**Background.** A cabinet has two hand-operated shafts, one above the other: a load switch and an earthing switch. A sliding bar between them lets only one leave its open position. This part is the earthing shaft's half of that interlock.

**Requirements**
- It turns with a 20 mm shaft, whose axis is the datum, through 80°. It is joined to a hub 32 mm in diameter.
- The bar is 5 mm thick and slides vertically above the axis. Its lower nose is a V whose sides run 1.2 sideways for each 1 upward, with the tip rounded to 2 mm.
- In the open position the nose's tip sits 33.7 above the axis.
- Leaving that position must lift the bar at least 6 mm, and its guides stop it at 6.5. It must then stay up.
- If the bar is blocked, someone may still force the shaft with 100 N·m.
- 600 a year.

A round disc with one notch does the job: the notch lets the bar down, its flank lifts the bar, and the plain rim holds it up for the rest of the 80°.

The rim's radius is 40 mm. From 33.7 the bar rises 6.3, which lies between the 6 it needs and the 6.5 its guides allow. The notch is a V with its root at 33 mm and the same 1.2 slope as the nose, so the nose seats with about 0.1 mm of play and either direction of turn would lift it.

The disc is 5 mm S235, as thick as the bar, so the two meet over their full thickness. On a blocked shaft the notch's corner at the rim meets the nose first, 7.5 mm beside the axis and 39.3 mm above it. The push is square to the sloping flank, so its lever is (1.2 × 7.5 + 39.3) / √(1.2² + 1) = 31 mm. Forcing the shaft puts about 100 N·m / 31 mm = 3.2 kN on the flank, friction aside, which the first switch must prove.

It is laser cut with a 20.2 mm bore, tumbled, welded to its hub and zinc plated.

The part in FreeCAD (millimetres):

```python
"""Earthing disc."""

import FreeCAD as App
import Part
from FreeCAD import Vector

PLATE = 5
FRONT_JOURNAL = 20
DISC_R = 40
NOTCH = 6
NOSE_SLOPE = 1.2

root = DISC_R - NOTCH - 1
corners = [
    Vector(0, root, 0),
    Vector(10 * NOSE_SLOPE, root + 10, 0),
    Vector(-10 * NOSE_SLOPE, root + 10, 0),
]
notch = Part.Face(Part.makePolygon(corners + corners[:1])).extrude(Vector(0, 0, PLATE))

disc = Part.makeCylinder(DISC_R, PLATE)
bore = Part.makeCylinder((FRONT_JOURNAL + 0.2) / 2, PLATE)
piece = disc.cut(notch).cut(bore)

result = piece
Part.show(result)
```
